Along the outside of a robot's rubber track, a plate must carry the free ends of the drive shaft and the idler's axle, 430 mm apart. Each pulls inward with about 190 N. Take the drive shaft's axis as datum.

The shaft ends in a 28 × 8 mm ball bearing, which needs 0.3 mm of end play. An M8 screw with a 16 mm washer holds the bearing on the shaft and stands 9.6 mm out beyond it. The idler's axle sits in a block 30 × 32 × 8, its corners rounded to 4 mm, that slides 4 mm outwards and 15 inwards; the axle is 10 mm from the block's outer end. An M8 screw clamps it from outside, and an M4 screw 11.5 mm below the axle draws it outwards. Two fixed 18 mm spigots, 65 and 365 mm along and 11.5 mm below the axes, hold the plate; they reach 8 mm into it and have a groove for locking.

The belt must come off over the plate with the plate in place, and its inside is 66 mm high. 400 a year, outdoors.

Belt changes set the outline: a round-ended bar 50 mm high, which passes through a 66 mm belt with 8 mm to spare above and below. It is laser-cut from 10 mm 6061, 480 mm long.

All seats are cut from the inner face. The bearing's is 28.02 mm wide, so the ring slides in, and 8.3 mm deep for the end play; the lip behind it stops the shaft outwards, and the lip's 20 mm hole clears the shaft's washer by 2 mm all round. The spigots' bores and the idler block's pocket are 8 mm deep, which leaves a 2 mm floor. A slot 8.5 mm wide lets the clamp screw follow the block.

Beyond the pocket a 3.85 mm wall takes the pull of the M4 screw, whose head lies in a rebate behind the plate's tip. M4 set screws come down from the top edge into the spigots' grooves, where a key reaches them with the robot standing. Both faces' outlines get a 0.3 mm chamfer for hands. The rebate is cut after it and would leave sharp edges round the 2 mm tip and along its step, where hands go at a belt change, so these are broken by 0.3 mm too.

The part in CadQuery (millimetres):

```python
"""Outer plate. Its face at OUTER_T looks at the pulleys.

The origin lies on the outer face, midway between the two axes: the drive shaft is at x = 215, the idler's axle at x = -215, and Y points up.
"""

import math
import cadquery as cq

CLEAR = {3: 3.4, 4: 4.5, 5: 5.5, 6: 6.6, 8: 8.5, 10: 10.5}
BEARINGS = {"6001": (12, 28, 8, 17.1), "6002": (15, 32, 9, 20.4), "6003": (17, 35, 10, 22.8), "6804": (20, 32, 7, 23.8)}
SLIP_SEATS = {name: outside + 0.02 for name, (_, outside, _, _) in BEARINGS.items()}  # bore (H7) for an outer ring that slides in
EDGE = 0.5  # lead-in chamfer
EDGE_BREAK = 0.3  # on the cut edges of pieces too long to tumble
AXLE_X, AXLE_Z = 215, 42.5
OUTER_T = 10
OUTER_H = 50
OUTER_HOLE = 20
TAKE_UP, LET_OFF = 4, 15  # the idler's travel out and in; the belt's rib lifts out of both pulleys after 13.5
TRAVEL, TRAVEL_MID = TAKE_UP + LET_OFF, (LET_OFF - TAKE_UP) / 2
TIE_XS = (-150, 150)
TIE_Z = 31
TIE_BORE = 18
OUTER_POCKET, SET_SCREW_SINK = 8, 16  # depth of the outer plate's pockets; plain hole over a set screw's thread
END_PLAY = 0.3
SLIDE_ENDS = (-10, 20)
SLIDE_H = 32
SLIDE_R = 4
SLIDE_PLAY = 0.15
SLIDE_JACK_X = -18
SLIDE_JACK_DROP = 11.5


def bore(d, depth):
    """A blind bore with its lead-in, down from the origin."""
    return (
        cq.Workplane("XZ")
        .polyline([(0, 0), (d / 2 + EDGE, 0), (d / 2, -EDGE), (d / 2, -depth), (0, -depth)])
        .close()
        .revolve(360, (0, 0, 0), (0, 1, 0))
    )


def set_screw_hole(d, depth, sink_d, sink):
    """A hole along -Y from the origin, opened out to sink_d with the drill's point."""
    point = (sink_d - d) / 2 / math.tan(math.radians(59))
    return (
        cq.Workplane("XY")
        .polyline([
            (0, 0), (sink_d / 2, 0), (sink_d / 2, -sink),
            (d / 2, -sink - point), (d / 2, -depth), (0, -depth),
        ])
        .close()
        .revolve(360, (0, 0, 0), (0, 1, 0))
    )


SLIDE_L = SLIDE_ENDS[1] - SLIDE_ENDS[0]
SLIDE_POCKET = (SLIDE_L + TRAVEL + 2 * SLIDE_PLAY, SLIDE_H + 2 * SLIDE_PLAY)
SLIDE_POCKET_X = -AXLE_X + TRAVEL_MID + sum(SLIDE_ENDS) / 2
REBATE_HOLE = (-AXLE_X + SLIDE_JACK_X, -SLIDE_JACK_DROP, OUTER_T - OUTER_POCKET / 2)
SET_SCREW_HOLES = [(x, OUTER_H / 2, OUTER_T - OUTER_POCKET / 2) for x in TIE_XS]
SET_SCREW_REACH = OUTER_H / 2 + AXLE_Z - TIE_Z
STEP_X = -AXLE_X + SLIDE_JACK_X
STEP_Y = math.sqrt((OUTER_H / 2) ** 2 - SLIDE_JACK_X ** 2)  # half length of the rebate's step
STEP_FLARE = STEP_Y / (OUTER_H / 2 - SLIDE_JACK_X)  # slope of the bevel at the step's ends, half way between step and outline

# what is cut away behind the tip, shaped to leave broken edges
end = STEP_Y - EDGE_BREAK
half = [(STEP_X, end), (STEP_X + STEP_FLARE * OUTER_H, end + OUTER_H), (STEP_X - OUTER_H, end + OUTER_H)]
# the tip stays, with a bevel round it
tip = cq.Solid.makeCone(
    OUTER_H / 2 - EDGE_BREAK + EDGE,
    OUTER_H / 2 - EDGE_BREAK,
    EDGE,
    pnt=cq.Vector(-AXLE_X, 0, OUTER_T - OUTER_POCKET - EDGE),
)
# bevel along the step
bevel = (
    cq.Workplane("XY")
    .box(2 * EDGE, OUTER_H, 2 * EDGE)
    .translate((-EDGE, 0, 0))
    .rotate((0, 0, 0), (0, 1, 0), 45)
    .translate((STEP_X, 0, OUTER_T - EDGE_BREAK))
)
rebate = (
    cq.Workplane("XY", origin=(0, 0, OUTER_T))
    .polyline(half + [(x, -y) for x, y in half[::-1]])
    .close()
    .extrude(-OUTER_POCKET - EDGE)
    .cut(cq.Workplane(obj=tip))
    .union(bevel)
)

axle_hole = cq.Workplane("XY", origin=(AXLE_X, 0, 0)).circle(OUTER_HOLE / 2).extrude(OUTER_T)
travel_slot = (
    cq.Workplane("XY", origin=(-AXLE_X + TRAVEL_MID, 0, 0))
    .slot2D(TRAVEL + CLEAR[8], CLEAR[8])
    .extrude(OUTER_T)
)
slide_pocket = (
    cq.Workplane("XY", origin=(SLIDE_POCKET_X, 0, OUTER_T))
    .rect(*SLIDE_POCKET)
    .extrude(-OUTER_POCKET)
    .edges("|Z")
    .fillet(SLIDE_R)
)

plate = (
    cq.Workplane("XY")
    .slot2D(2 * AXLE_X + OUTER_H, OUTER_H)
    .extrude(OUTER_T)
    .faces("|Z")
    .edges()
    .chamfer(EDGE_BREAK)
    .cut(axle_hole)
    .cut(travel_slot)
    .cut(slide_pocket)
    .cut(rebate)
    .cut(bore(SLIP_SEATS["6001"], BEARINGS["6001"][2] + END_PLAY).translate((AXLE_X, 0, OUTER_T)))
)
for x in TIE_XS:
    plate = plate.cut(bore(TIE_BORE, OUTER_POCKET).translate((x, TIE_Z - AXLE_Z, OUTER_T)))
for place in SET_SCREW_HOLES:
    plate = plate.cut(set_screw_hole(4, SET_SCREW_REACH, CLEAR[4], SET_SCREW_SINK).translate(place))
plate = plate.cut(cq.Workplane("YZ", origin=REBATE_HOLE).circle(CLEAR[4] / 2).extrude(OUTER_POCKET))

result = plate
```
